- Metal core of a moulded phenolic hand knob; passes the hand's torque to a steel screw.
- Datum: the root of the screw's end spigot, which is 6.03 mm in diameter, knurled and 12 mm long.
- Behind the datum the screw has a 45° chamfer, from 6.6 mm diameter at the datum to 8 mm at 0.7 mm back. The core must seat on it, so that every knob sits at the same depth.
- The knob's hub surrounds the core and narrows to 13 mm diameter at the back. The core's front face, 13.5 mm ahead of the datum, must take a 9 mm mould pin and later the ram that presses the knob on.
- Torque up to 3.0 N m; the core must not turn or pull out of the moulding.
- Moulding heat; later water and ethanol.
- 2,000 a year.

At the spigot's 3 mm radius, 3.0 N m is a tangential force of 1 kN, more than I would trust to phenolic on a knurl. Free-cutting brass lets the steel knurl bite, and the part comes off a bar lathe complete.

The bore is reamed to 6 mm, 0.03 mm under the spigot. The mouth opens to 7.6 mm at 45° and lands on the screw's chamfer, 0.5 mm behind the datum, which sets the depth. At 14 mm long, the sleeve runs 1.5 mm past the spigot's end, so the ram meets brass and not the screw.

The outside is 10 mm, which leaves 1.5 mm of phenolic at the narrow end of the hub. A groove 2 mm wide and 0.75 mm deep at mid-length locks the sleeve against pulling out. On a plain outside only the moulding's grip, which is untested, would stop it turning: 3.0 N m is 600 N at the 5 mm radius, too much to leave to shrinkage. So the outside on both sides of the groove has a straight knurl of 0.8 mm pitch, with 38 teeth 0.4 mm deep and 10 mm over the crests. Over its 12 mm of length the 600 N shears the phenolic at the crests with 1.6 MPa, which is little for it; moulded knobs are still to be tested at the full torque. The knurl's roots lie on 9.2 mm, so the front face stays whole under the 9 mm pin. Under the groove 1.25 mm of brass remains, and 0.8 mm between the roots and the edge of the mouth.

The part in FreeCAD (millimetres):

```python
"""Knob insert. z = 0 is its back face, 0.5 mm behind the root of the screw's spigot; z runs forward, towards the ram."""

import FreeCAD as App
import Part
from FreeCAD import Vector

INSERT_D, INSERT_LENGTH = 10, 14
INSERT_BORE, INSERT_MOUTH = 6, 7.6  # the countersunk mouth seats on the thread's chamfer
GROOVE_D, GROOVE_WIDTH = 8.5, 2
KNURL_TEETH, KNURL_DEPTH = 38, 0.4  # straight, 0.8 pitch at mid-depth; the roots stay outside the 9 mm mould pin

# Knurled outline: crests and roots by turns
corners = []
for i in range(2 * KNURL_TEETH):
    turn = App.Rotation(Vector(0, 0, 1), 180 * i / KNURL_TEETH)
    corners.append(turn.multVec(Vector(INSERT_D / 2 - i % 2 * KNURL_DEPTH, 0, 0)))
outline = Part.makePolygon(corners + corners[:1])

body = Part.Face(outline).extrude(Vector(0, 0, INSERT_LENGTH))
body = body.cut(Part.makeCylinder(INSERT_BORE / 2, INSERT_LENGTH))

groove_base = Vector(0, 0, (INSERT_LENGTH - GROOVE_WIDTH) / 2)
groove = Part.makeCylinder(INSERT_D, GROOVE_WIDTH, groove_base)
groove = groove.cut(Part.makeCylinder(GROOVE_D / 2, GROOVE_WIDTH, groove_base))
body = body.cut(groove)

mouth = Part.makeCone(INSERT_MOUTH / 2, INSERT_BORE / 2, (INSERT_MOUTH - INSERT_BORE) / 2)
body = body.cut(mouth)

result = body.removeSplitter()
Part.show(result)
```
